A bought screw presenter, 142 mm wide and just under 3 kg, stands on a shelf between two moving tables. Design the piece that keeps it from being knocked sideways, one on each side; 600 a year.

Datum: the shelf's top and the presenter's centreline.

- The presenter's flat side is at 71 mm. It starts 8 mm above the shelf and is 225 mm long.
- The shelf has M4 threads at 78.5 mm, 90 mm apart along the side, 12 mm deep.
- The nearest table edge passes at 91 mm, below the shelf. At the piece's own height, the nearest moving part is the fixture on the table, at 106 mm.

Presenters vary a little in width, so the piece must close up to the side when it is fitted. Allow for a 50 N knock. Dry, indoors.

A plain bar is enough: 6061-T6 flat stock, sawn to 120 mm, drilled in a jig and anodised black. No face needs milling.

The section is 15 x 25 mm. Standing 25 mm high, it overlaps the presenter's side by 17 mm, above the 8 mm gap at its feet. At 15 mm wide, with its screws on the middle line, it touches the side at 71 mm and ends at 86, so it stays 5 mm inside the line of the table's edge, and the fixture passes 20 mm away.

The two 5.5 mm holes run right through, 90 mm apart. They leave an M4 screw 0.75 mm on each side, which is the adjustment: push the bar against the presenter, then tighten. The usual 4.5 mm hole would leave 0.25 mm, which is too little. A case of this width can be 0.5 mm over or under, which is 0.25 mm at each side, and the bar's holes and the shelf's threads may each lie 0.1 mm out: 0.45 mm in all, 0.2 mm more than that hole gives. The 5.5 mm hole has 0.3 mm to spare, and still needs no slots. With the bar pushed right over, a screw's 7 mm head would only just reach the hole's rim, so a 9 mm washer goes under each head. Even then the bar ends at about 87 mm, inside the line of the table's edge. The length puts 15 mm of bar beyond each screw, and a knock between the two is shared by both.

The part in CadQuery (millimetres):

```python
"""Edge stop. z = 0 is the shelf's top; x = 0 is the line of the screws, 78.5 mm from the presenter's centreline."""

import cadquery as cq

EDGE_STOP = (15, 120, 25)
EDGE_SCREWS = [(0, -45), (0, 45)]
EDGE_HOLE = 5.5  # lets the bar move 0.75 either way on its M4 screws; a washer goes under each head

result = (
    cq.Workplane("XY")
    .box(*EDGE_STOP, centered=(True, True, False))
    .faces(">Z")
    .workplane()
    .pushPoints(EDGE_SCREWS)
    .hole(EDGE_HOLE)
)
```
